This part closes the underside and rear of a side pod on a tracked tug's welded hull, and carries the battery isolator and the battery gauge. Heights are from the pod's underside. The pod's side walls are 64 mm apart, and a cross plate stands 85 mm ahead of the rear face. A square beam crosses directly behind the rear face, its underside at 115 mm. A hinge bar, also from 115 mm up, has its inner face 25 mm outboard of the pod's centreline. On that centreline sit the isolator at 90 mm (36 mm body, 44 mm square flange, four M4 screws on a 34 mm square, fitted from outside) and the gauge at 37 mm (52 mm body, 58 mm bezel, ring nut behind). It works outdoors in rain and mud, and the key is turned daily. 60 are needed a year.

Floor and rear face are one piece of 3 mm S235, laser cut and bent once, so the lower rear edge has no seam to weld or leak. The inside radius is 3 mm. The part is 64 mm wide and is welded between the pod's walls. Its floor has a 10 mm drain hole on the centreline, 40 mm ahead of the rear face. Without it, water that gets into the pod could stand almost 8 mm deep, up to the gauge's hole.

The rear face rises to 123 mm and so laps the beam by 8 mm, which covers the joint between them. A 7 × 8 mm notch in its outer top corner clears the hinge bar.

The isolator gets a 37 mm hole and the gauge a 52.5 mm one, with 8 mm of sheet between them. The gauge's hole leaves under 6 mm at each side, which is enough for a panel that carries only instruments. Its bezel ends 2 mm above the bend, so it sits on flat sheet.

The four M4 holes are tapped in the sheet, about four threads deep, so the isolator needs no nuts inside the pod. The part is powder coated with the hull.

The model, in build123d:

```python
"""Left pod end. z is the height above the ground, and the pod's underside lies at z = 150; the rear face is at x = 800, y = 0 is the pod's centreline, and -y points outboard."""

from build123d import *

SHEET = 3
HEAVY = 10
BEND_R = 3
BEND = SHEET + BEND_R
HALF = 209
WALL_IN = HALF - SHEET
BOX_HALF = 142
LUG_X = 705
POD_UNDER, POD_REAR = 150, 800
BEAM_UNDER = 265
PANEL_Y = (BOX_HALF + WALL_IN) / 2
KEY_Z = 240
GAUGE_Z = 187
KEY_BODY = 36
KEY_SCREWS = [(y, z) for y in (-17, 17) for z in (-17, 17)]
GAUGE_HOLE = 52.5
DRAIN, DRAIN_AHEAD = 10, 40  # diameter, and distance ahead of the rear face


def outline(plane, corners):
    """A closed outline; a corner is (u, v), or (u, v, radius) if it is rounded."""
    corners = list(corners)
    if sum(a[0] * b[1] - a[1] * b[0] for a, b in zip(corners, corners[1:] + corners[:1])) < 0:
        corners.reverse()
    with BuildSketch(plane) as shape:
        Polygon(*[c[:2] for c in corners], align=None)
        for u, v, r in (c for c in corners if len(c) == 3):
            fillet(shape.vertices().sort_by_distance((u, v, 0))[0], r)
    return shape.sketch


def circles(plane, centres, d):
    with BuildSketch(plane) as shape:
        with Locations(*centres):
            Circle(d / 2)
    return shape.sketch


POD_W = WALL_IN - BOX_HALF
side = -1
holes = [(0, KEY_Z, KEY_BODY + 1), (0, GAUGE_Z, GAUGE_HOLE), *((y, KEY_Z + z, 4) for y, z in KEY_SCREWS)]

top, inner = BEAM_UNDER + 8, POD_REAR - SHEET
with BuildPart() as end:
    extrude(outline(Plane.XZ, [(LUG_X + HEAVY, POD_UNDER), (POD_REAR, POD_UNDER, BEND), (POD_REAR, top), (inner, top), (inner, POD_UNDER + SHEET, BEND_R), (LUG_X + HEAVY, POD_UNDER + SHEET)]), POD_W / 2, both=True)
    face, bar = Plane.YZ.offset(inner), side * (HALF - HEAVY - PANEL_Y)
    extrude(outline(face, [(bar, BEAM_UNDER), (side * POD_W, BEAM_UNDER), (side * POD_W, top), (bar, top)]), SHEET, mode=Mode.SUBTRACT)
    for y, z, d in holes:
        extrude(circles(face, [(y, z)], d), SHEET, mode=Mode.SUBTRACT)
    extrude(circles(Plane.XY.offset(POD_UNDER), [(POD_REAR - DRAIN_AHEAD, 0)], DRAIN), SHEET, mode=Mode.SUBTRACT)

result = end.part
```
